Design the housing that joins a drone's motor to its arm and shelters the motor's drive. Datum: rotor axis, with z = 0 at the pod's underside; x points away from the arm.

The arm is a 25 mm tube along z = 15, ending at x = -42, with a 3.2 mm hole through both its sides at x = -65. The motor, 68 mm across, stands at z = 31 on four M4 screws on a 32 mm circle, at 45 degrees to the x axis; a 16.02 mm bore in its foot centres it. Its end screw turns inside that bore, and its three leads come down at x = -26.5. Rain leaves it through three 3 mm holes at radius 30.5, one outward and one to each side, and through the leads' hole. A silicone plug for a 13 mm hole under the end screw, and a silicone grommet for a 13 x 5 mm slot round the leads, keep that rain from the drive; both are 1.5 mm thick and sit in the housing's ceiling. The drive, 46 mm across and 11 thick, hangs with its top at z = 24.5 from M2.5 screws at y = ±19.5 and sheds 5 W. A cover closes the underside at z = 2.5 with four M2.5 screws at radius 28, 52 degrees either side of the x axis at both ends. A lamp's lens, 42 mm wide and reaching z = 23, fills the outward side.

Thrust is 60 N upward, torque 1.8 N m. 2,000 a year.

The drive's 5 W must leave through the walls, so the housing is metal. At 2,000 a year a die pays, and A380 fills walls of about 1.8 mm at the rim and 2.4 mm in the ceiling. The room opens downward with 1.5 degrees of draft, and a slide forms the tube's bore.

The tube is held in a split clamp with 2.4 mm walls and two M3 screws under it. Two more M3 threads from the sides take screws through the tube's wall, so that the pod can neither turn nor slide.

Machining is kept to the motor's seat with its gutters, the 15.97 mm pilot, the tube's 25.1 mm bore with the cable hole behind it, and the screw holes. Two pads reach down 4.1 mm from the ceiling to meet the drive and lead its heat up. The pilot is hollow, which clears the motor's end screw. Four gutters 0.8 mm deep lead the motor's rain out over the edge. The lens's notch leans 3 degrees, so that the die's halves shut there without wiping.

The part in build123d (millimetres):

```python
"""Pod housing."""

import functools
import math
from build123d import *

SHUT_OFF = 3
WIRE_BORE = 17
LEAD_IN = 0.5
TUBE_D = 25
POD_D, POD_H, POD_AXIS, POD_WALL, POD_CEILING, POD_DRAFT, COVER_T = 68, 31, 15, 1.8, 28.6, 1, 2.5
CLAMP_AF, CLAMP_BORE, CLAMP_END, TUBE_END, COVER_END, CLAMP_SLIT = 30, TUBE_D + 0.1, -85, -42, -40, 2
NECK_ROWS = [(-54, 15), (-47, 15.6), (-40, 17.4), (-33, 20.2), (-24, 23.5)]  # x, half width
CLAMP_LUGS, LUG_Z, LUG_R, LUG_HALF, CROSS_SCREW_X, CROSS_SEAT = (-78, -55), -4, 4.5, 6, -65, CLAMP_AF / 2 + 0.8
COVER_SCREWS = [(28 * math.cos(math.radians(a)), 28 * math.sin(math.radians(a))) for a in (52, 128, -128, -52)]
COVER_THREAD = 8
PHASE_SLOT = (13, 5)
POD_PLUG_D = 13
LENS_ARC = 38
LENS_TOP = 23
GATE_POCKET = (0.6, 6)  # depth and width of the notch in a pod's housing that takes the vestige of the cover's gate
DRIVE_TOP = 24.5
DRIVE_SCREW_Y = 19.5
PHASE_HOLE_X = -26.5
SPIGOT_D, SPIGOT_H, DRAIN_D, DRAIN_R, GUTTER_DEPTH = 15.97, 2, 3, 30.5, 0.8  # the motor's pilot, and the drains under it
MOTOR_PCD = 32
PITCH = {2: 0.4, 2.5: 0.45, 3: 0.5, 4: 0.7, 8: 1.25}
CLEARANCE = {2: 2.4, 2.5: 2.9, 3: 3.4, 4: 4.5}
ON_BASE = (Align.CENTER, Align.CENTER, Align.MIN)
FROM_CORNER = (Align.MIN, Align.MIN, Align.MIN)


def sin(degrees):
    return math.sin(math.radians(degrees))


def cos(degrees):
    return math.cos(math.radians(degrees))


def tan(degrees):
    return math.tan(math.radians(degrees))


def level(z):
    return Plane.XY.offset(z)


def polar(diameter, count, start=0):
    return [(diameter / 2 * cos(start + k * 360 / count), diameter / 2 * sin(start + k * 360 / count)) for k in range(count)]


def outline(points, radii=0):
    """A closed face through the points, each corner rounded by its radius."""
    corners = [(Vector(point), radii[k] if isinstance(radii, list) else radii) for k, point in enumerate(points)]
    if sum(a[0] * b[1] - b[0] * a[1] for a, b in zip(points, points[1:] + points[:1])) < 0:
        corners.reverse()
    rounds = []
    for k, (corner, radius) in enumerate(corners):
        back, on = (corners[k - 1][0] - corner).normalized(), (corners[(k + 1) % len(corners)][0] - corner).normalized()
        half = back.get_angle(on) / 2
        crown = corner + (back + on).normalized() * (radius / sin(half) - radius) if radius else None
        rounds.append((corner + back * (radius / tan(half)), crown, corner + on * (radius / tan(half))))
    edges = []
    for (start, crown, end), following in zip(rounds, rounds[1:] + rounds[:1]):
        edges += [Edge.make_three_point_arc(start, crown, end)] if crown else []
        edges.append(Edge.make_line(end, following[0]))
    return Face(Wire(edges))


def turned(points):
    """A solid of revolution about z through (radius, z) points."""
    with BuildPart() as part:
        revolve(Plane.XZ * outline(points), Axis.Z)
    return part.part


def blind_thread(d, depth):
    """(radius, depth) of a tapped hole from the drill's point to the mouth; it is drilled two pitches deeper than it is tapped."""
    core, floor = (d - PITCH[d]) / 2, depth + 2 * PITCH[d]
    return [(0, floor + 0.6 * core), (core, floor), (core, depth), (d / 2, depth), (d / 2, 0)]


def lead_in(diameter):
    """The chamfer at the mouth of a bore that runs down from z = 0."""
    return turned([(0, -LEAD_IN - 1), (diameter / 2 - 1, -LEAD_IN - 1), (diameter / 2 + LEAD_IN, 0), (0, 0)])


def neck_section(x, half):
    """The clamp's octagon, which widens toward the pod; its sides are drafted from the middle."""
    high, flat = CLAMP_AF / 2, CLAMP_AF / 2 * tan(22.5)
    side = half - flat * tan(1.5)
    right = [(half - high + flat, -high), (side, -flat), (half, 0), (side, flat), (half - high + flat, high)]
    return Plane.YZ.offset(x) * Pos(0, POD_AXIS) * outline(right + [(-y, z) for y, z in right[::-1]])


@functools.cache
def pod_skin():
    """The outer body of a pod; housing and cover are cut from it."""
    r = POD_D / 2
    with BuildPart() as part:
        add(turned([(0, 0), (r - 0.7, 0), (r - (POD_AXIS - 0.5) * tan(POD_DRAFT), 0.5), (r, POD_AXIS), (r - (POD_H - POD_AXIS) * tan(POD_DRAFT), POD_H), (0, POD_H)]))
        loft([neck_section(x, half) for x, half in [(CLAMP_END, CLAMP_AF / 2)] + NECK_ROWS], ruled=True)
    return part.part


def lens_window(grow=0):
    """The notch in the pod's rim that the lens fills."""
    half, lean = POD_D / 2 * sin(LENS_ARC) + grow, (LENS_TOP + grow + 1) * tan(SHUT_OFF)
    with BuildPart() as part:
        extrude(Plane.YZ.offset(20) * outline([(-half, -1), (half, -1), (half - lean, LENS_TOP + grow), (lean - half, LENS_TOP + grow)], [0, 0, 1, 1]), 20)
    return part.part


def pod_room():
    """The hollow for drive and light, open below, with four posts for the cover's screws."""
    with BuildPart() as part:
        with BuildSketch(level(-1)):
            Circle(POD_D / 2 - POD_WALL - 0.1)
        extrude(amount=POD_CEILING + 1, taper=1.5)
        with BuildSketch(level(-1)):
            with Locations((COVER_END + 2.5, 0)):
                RectangleRounded(20, 21, 4, align=(Align.MIN, Align.CENTER))
        extrude(amount=POD_CEILING + 1, taper=1.5)
        with BuildSketch(level(-1)):
            for x, y in COVER_SCREWS:
                with Locations(Pos(x * 1.15, y * 1.15) * Rot(0, 0, math.degrees(math.atan2(y, x)))):
                    SlotOverall(14, 5.6)
        extrude(amount=POD_CEILING + 2, taper=-1.5, mode=Mode.SUBTRACT)
        fillet(edges().group_by(Axis.Z)[-1], 0.8)
    return part.part


@functools.cache
def pod_casting(stock=0):
    """The housing without its bore; in the die it has stock on the motor's seat and pilot."""
    r, spigot, top = POD_D / 2, SPIGOT_D / 2 + stock, POD_H + SPIGOT_H + stock
    with BuildPart() as part:
        add(pod_skin())
        if stock:
            add(turned([(0, POD_H), (rim := r - (POD_H - POD_AXIS) * tan(POD_DRAFT), POD_H), (rim - 0.02, POD_H + stock), (0, POD_H + stock)]))
        for start in (LENS_ARC + 5, -115):
            rib = Plane.XZ * outline([(r - 1, POD_AXIS - 2), (r + 2.3, POD_AXIS - 0.8), (r + 2.4, POD_AXIS), (r + 2.3, POD_AXIS + 0.8), (r - 1, POD_AXIS + 2)])
            revolve(Rot(0, 0, start) * rib, Axis.Z, 115 - LENS_ARC - 5)
        with Locations(Plane.XZ):
            with Locations((CROSS_SCREW_X, POD_AXIS)):
                Cylinder(3, 2 * CROSS_SEAT)
        for x in CLAMP_LUGS:
            with BuildPart(mode=Mode.PRIVATE) as lug:
                with BuildSketch(Plane.XZ):
                    with Locations((x, LUG_Z)):
                        Circle(LUG_R)
                    Polygon((x - LUG_R, LUG_Z), (x + LUG_R, LUG_Z), (x + LUG_R + 1.5, 1), (x - LUG_R - 1.5, 1), align=None)
                extrude(amount=LUG_HALF, both=True)
                extrude(Plane.YZ * outline([(-LUG_HALF, 1), (0.25 - LUG_HALF, -9), (LUG_HALF - 0.25, -9), (LUG_HALF, 1)]), CLAMP_END, mode=Mode.INTERSECT)
            add(lug.part)
        with Locations((COVER_END, -40, -1)):
            Box(80, 80, COVER_T + 1, align=FROM_CORNER, mode=Mode.SUBTRACT)
        with BuildSketch(level(-1)):
            with Locations((COVER_END, 0)):
                RectangleRounded(2 * GATE_POCKET[0], GATE_POCKET[1], 0.5)
        extrude(amount=COVER_T + 1, mode=Mode.SUBTRACT)
        add([pod_room(), lens_window()], mode=Mode.SUBTRACT)
        # The clamp's slit
        extrude(Plane.YZ.offset(CLAMP_END - 1) * outline([(-CLAMP_SLIT / 2 - 0.3, -10), (CLAMP_SLIT / 2 + 0.3, -10), (CLAMP_SLIT / 2 - 0.2, 5), (0.2 - CLAMP_SLIT / 2, 5)]), TUBE_END - CLAMP_END - 3, mode=Mode.SUBTRACT)
        # Two pads lead the drive's loss, some 5 W in a hover, into the housing in the propeller's wash; the motor's pilot
        with BuildSketch(level(POD_CEILING)):
            with Locations((0, -DRIVE_SCREW_Y), (0, DRIVE_SCREW_Y)):
                SlotOverall(14, 6.5)
        extrude(amount=DRIVE_TOP - POD_CEILING, taper=5)
        add(turned([(0, POD_H), (spigot, POD_H), *([(spigot - 0.1, top)] if stock else [(spigot, top - LEAD_IN), (spigot - LEAD_IN, top)]), (0, top)]))
        with BuildSketch(level(POD_CEILING)):
            Circle(POD_PLUG_D / 2)
            with Locations((PHASE_HOLE_X, 0)):
                SlotOverall(*PHASE_SLOT, rotation=90)
        extrude(amount=7, taper=2, mode=Mode.SUBTRACT)
    return part.part


@functools.cache
def make_pod_housing():
    with BuildPart() as part:
        add(pod_casting())
        with Locations(Plane.YZ.offset(CLAMP_END)):
            with Locations((0, POD_AXIS)):
                Cylinder(CLAMP_BORE / 2, TUBE_END - CLAMP_END, align=ON_BASE, mode=Mode.SUBTRACT)
                Cylinder(WIRE_BORE / 2, -CLAMP_END - 30, align=ON_BASE, mode=Mode.SUBTRACT)
        add(Plane((CLAMP_END, 0, POD_AXIS), z_dir=(-1, 0, 0)) * lead_in(CLAMP_BORE), mode=Mode.SUBTRACT)
        # Gutters lead rain out from under the motor
        with BuildSketch(level(POD_H)):
            with PolarLocations(DRAIN_R + 3, 4):
                SlotCenterToCenter(8, DRAIN_D)
        extrude(amount=-GUTTER_DEPTH, mode=Mode.SUBTRACT)
        with BuildSketch(Plane.XZ):
            with Locations(*[(x, LUG_Z) for x in CLAMP_LUGS]):
                Circle(CLEARANCE[3] / 2)
            with Locations((CROSS_SCREW_X, POD_AXIS)):
                Circle(1.5)
        extrude(amount=CROSS_SEAT, both=True, mode=Mode.SUBTRACT)
        with BuildSketch(level(POD_CEILING)):
            with Locations(*polar(MOTOR_PCD, 4, 45)):
                Circle(CLEARANCE[4] / 2)
        extrude(amount=POD_H - POD_CEILING, mode=Mode.SUBTRACT)
        with BuildSketch(level(DRIVE_TOP)):
            with Locations((0, -DRIVE_SCREW_Y), (0, DRIVE_SCREW_Y)):
                Circle(1.25)
        extrude(amount=POD_H - DRIVE_TOP, mode=Mode.SUBTRACT)
        with Locations(*[(x, y, COVER_T) for x, y in COVER_SCREWS]):
            add(turned([(0, 0), *blind_thread(2.5, COVER_THREAD)]), mode=Mode.SUBTRACT)
    return part.part


result = make_pod_housing()
```
